Between a robot's roll reducer and its wrist fork sits a link that turns with both. Datum: the reducer's output face.

1. Reducer output: 170 mm outside diameter, standing 15 mm out of its case, eight M12 threads on 146 mm. A 70 mm nose stands 4 mm out of its centre.
2. Fork: its face lies 296 mm further on, with a recess 100 mm across and 6 deep, eight M12 threads on 144 mm, and an 8 mm dowel hole at radius 72 that sets its angle.
3. A 30 mm bundle of cables and hoses runs through the middle.
4. A 6 mm setting gauge drops in radially, 12 mm from the datum, in line with the dowel.
5. If the hand is caught, the traverse drive pushes with up to 12.5 kN across the axis, 995 mm from the datum. Peak twist is 2.4 kNm.
6. Weight here loads every joint behind it.

60 a year.

Weight asks for aluminium, and a round tube serves bending in any direction as well as twist. Two flanges on a slim waist would waste most of a solid bar, so I cast it in A356 round a core and turn it from both ends.

The waist is 110 mm outside and 84 inside, with a section modulus of 86,000 mm³. A caught hand bends its first thin section with 12.5 × 940 = 11,750 Nm, or 137 MPa. As cast, the alloy yields at about 85 MPa, so the tube would bend for good. Heat treatment to T6 before machining brings that to 190. Peak twist adds 14 MPa of shear.

The root flange is 190 mm across and fits over the reducer's output with a 5 mm rim. The far one is 170 mm, with a spigot for the fork. Their backs are turned flat down to 118 mm, so the washers of the M12 screws seat fully. One reamed hole takes the dowel, and a radial one the gauge.

CAD program (build123d, mm):

```python
"""Forearm tube. A piece of its own, so that the lathe can swing it.

z runs along its axis toward the fork; the datum, the reducer's output face, is at z = 310.
"""

import math
from typing import NamedTuple
from build123d import *

FOREARM = 1100
EDGE = 0.5  # lead-in chamfer of turned steps and bores, and the break of milled edges
WIDE_PLAY = 0.18
DRILL_POINT = 118
PITCH = {3: 0.5, 4: 0.7, 5: 0.8, 6: 1, 8: 1.25, 10: 1.5, 12: 1.75, 16: 2, 20: 2.5}
CLEARANCE = {3: 3.4, 4: 4.5, 5: 5.5, 6: 6.6, 8: 9, 10: 11, 12: 13.5, 16: 17.5}
COUNTERBORE = {3: 6.5, 4: 8, 5: 10, 6: 11, 8: 15, 10: 18, 12: 20, 16: 26}
GAUGE = (6, 10)  # a joint is at its zero when one setting gauge drops into the two reamed holes on either side of it: across, deep
ROLL_CARRIER = 170
ROLL_LEVELS = (232, 274, 295, 310)
TUBE_D, TUBE_BORE, TUBE_FLANGES, TUBE_SPIGOT = 110, 84, ((190, 25), (170, 20)), 100
FORK_PAD = -494
ALONG = Rot(0, 90, 0)  # a round piece's z along a link's X
FLIP = Rot(180, 0, 0)


def polar(radius, degrees):
    return radius * math.cos(math.radians(degrees)), radius * math.sin(math.radians(degrees))


def ring(diameter, count, start=None):
    """Points on a bolt circle; they straddle the x axis unless start says otherwise."""
    return [polar(diameter / 2, (180 / count if start is None else start) + 360 * k / count) for k in range(count)]


def level(z, frame=Location(), down=False):
    """The face at height z of a frame; one that looks down keeps x and turns y over."""
    return Plane(frame * Pos(0, 0, z) * (FLIP if down else Location()))


def side_face(radius, degrees, z, frame=Location()):
    """The face that touches a barrel about a frame's z."""
    return Plane(frame * Rot(0, 0, degrees) * Pos(radius, 0, z) * ALONG)


def tan(degrees):
    return math.tan(math.radians(degrees))


class Holes(NamedTuple):
    """Like holes in one face, whose z points out of the metal."""

    name: str
    face: Plane
    points: list
    d: float
    depth: float
    fit: str = "drilled"  # or "tapped", "reamed"
    through: bool = True
    seat: tuple = None  # counterbore: diameter, depth
    fine: float = None
    edge: float = 0  # the chamfer of its mouth

    @property
    def mouth_d(self):
        return (self.seat[0] if self.seat else self.d) + 2 * self.edge

    @property
    def pitch(self):
        return self.fine or PITCH.get(self.d, 0)

    @property
    def drill_d(self):
        return {"drilled": self.d, "reamed": self.d - 0.3, "tapped": round(self.d - self.pitch + 0.01, 1)}[self.fit]

    @property
    def finish_depth(self):
        """How deep the tap or reamer goes."""
        return self.depth + self.through * (2.2 * self.pitch if self.fit == "tapped" else 1)

    @property
    def drill_depth(self):
        """To the end of the drill's full diameter."""
        return self.finish_depth + (2 * self.pitch if self.fit == "tapped" else 0.5 * (self.fit == "reamed"))

    @property
    def drill_tip(self):
        return self.drill_depth + self.drill_d / 2 / tan(DRILL_POINT / 2)

    def mouths(self, frame=Location()):
        return [frame * Location(self.face) * Pos(*p) for p in self.points]

    def heads(self, frame=Location()):
        return [at * Pos(0, 0, -self.seat[1] if self.seat else 0) for at in self.mouths(frame)]

    def threads(self):
        return [thread(at, self.d, self.depth, pitch=self.pitch) for at in self.mouths()]


def clear(name, face, points, size, depth, sunk=0):
    return Holes(name, face, points, CLEARANCE[size], depth, seat=(COUNTERBORE[size], sunk) if sunk else None)


def gauge_hole(*place):
    return Holes("gauge hole", side_face(*place), [(0, 0)], *GAUGE, "reamed", False)


def thread(at, d, length, male=False, pitch=None):
    """A thread that runs down from a place."""
    return {"male": male, "d": d, "pitch": pitch or PITCH[d], "from": point(at), "to": point(at * Pos(0, 0, -length))}


def point(at):
    return [round(v, 4) for v in at.position]


def half_section(points):
    """A closed outline of (radius, z), to be revolved about Z."""
    with BuildSketch(Plane.XZ) as section:
        with BuildLine():
            Polyline(*[p for p, q in zip(points, points[1:] + points[:1]) if math.dist(p, q) > 1e-6], close=True)
        make_face()
    return section.sketch


def drill(*groups):
    """Cuts the holes into the piece in hand."""
    for h in groups:
        mouth = [(h.mouth_d / 2, 0), (h.mouth_d / 2 - h.edge, -h.edge)]
        seat = [(h.seat[0] / 2, -h.seat[1]), (h.d / 2, -h.seat[1])] if h.seat else []
        outline = [(0, 0), *mouth, *seat, (h.d / 2, -h.finish_depth), (h.drill_d / 2, -h.finish_depth), (h.drill_d / 2, -h.drill_depth), (0, -h.drill_tip)]
        cutter = Solid.revolve(half_section(outline).face(), 360, Axis.Z)
        add([cutter.moved(at) for at in h.mouths()], mode=Mode.SUBTRACT)


def stepped(steps, inside=False):
    """The (radius, z) outline of turned steps (diameter, from, to), rising in z, each outer corner chamfered."""
    side, points = -1 if inside else 1, []
    for k, (d, z0, z1) in enumerate(steps):
        for end, near in ((0, k - 1), (1, k + 1)):
            rise = side * (d - steps[near][0]) / 2 if 0 <= near < len(steps) else 2 * EDGE
            c = max(0, min(EDGE, rise / 2)) if d else 0
            corner = [(d / 2 - side * c, z0), (d / 2, z0 + c)] if end == 0 else [(d / 2, z1 - c), (d / 2 - side * c, z1)]
            points += corner if c else corner[:1]
    return points


TUBE_ROOT, TUBE_END, TUBE_PILOT = ROLL_LEVELS[3], FOREARM + FORK_PAD, 5
TUBE_BACKS = (TUBE_ROOT + TUBE_FLANGES[0][1], TUBE_END - TUBE_FLANGES[1][1])
TUBE_NECK = TUBE_D + 8  # where the turned backs of the flanges end
TUBE_HOLES = [clear("reducer screws", level(TUBE_BACKS[0]), ring(146, 8), 12, TUBE_FLANGES[0][1]), clear("fork screws", level(TUBE_BACKS[1], down=True), ring(144, 8), 12, TUBE_FLANGES[1][1])]
TUBE_DOWEL = Holes("fork dowel", level(TUBE_END), [(72, 0)], 8, TUBE_FLANGES[1][1], "reamed")  # it clocks the fork, one way only
TUBE_GAUGE = gauge_hole(TUBE_FLANGES[0][0] / 2, 0, TUBE_ROOT + 12)
TUBE_ROOT_STEPS = [(TUBE_FLANGES[0][0], TUBE_ROOT - TUBE_PILOT, TUBE_BACKS[0])]
TUBE_END_STEPS = [(TUBE_FLANGES[1][0], TUBE_BACKS[1], TUBE_END), (TUBE_SPIGOT - WIDE_PLAY, TUBE_END, TUBE_END + TUBE_PILOT)]
TUBE_WAIST = [(TUBE_NECK / 2, TUBE_BACKS[0] + 8), (TUBE_D / 2, TUBE_BACKS[0] + 30), (TUBE_D / 2, TUBE_BACKS[1] - 30), (TUBE_NECK / 2, TUBE_BACKS[1] - 8)]
TUBE_INSIDE = [(ROLL_CARRIER, TUBE_ROOT - TUBE_PILOT, TUBE_ROOT), (TUBE_BORE, TUBE_ROOT, TUBE_END + TUBE_PILOT)]

neck = [(TUBE_NECK / 2, TUBE_BACKS[0]), *TUBE_WAIST, (TUBE_NECK / 2, TUBE_BACKS[1])]
with BuildPart() as tube:
    revolve(half_section(stepped(TUBE_ROOT_STEPS) + neck + stepped(TUBE_END_STEPS) + stepped(TUBE_INSIDE, True)[::-1]), Axis.Z)
    drill(*TUBE_HOLES, TUBE_DOWEL, TUBE_GAUGE)

result = tube.part
```
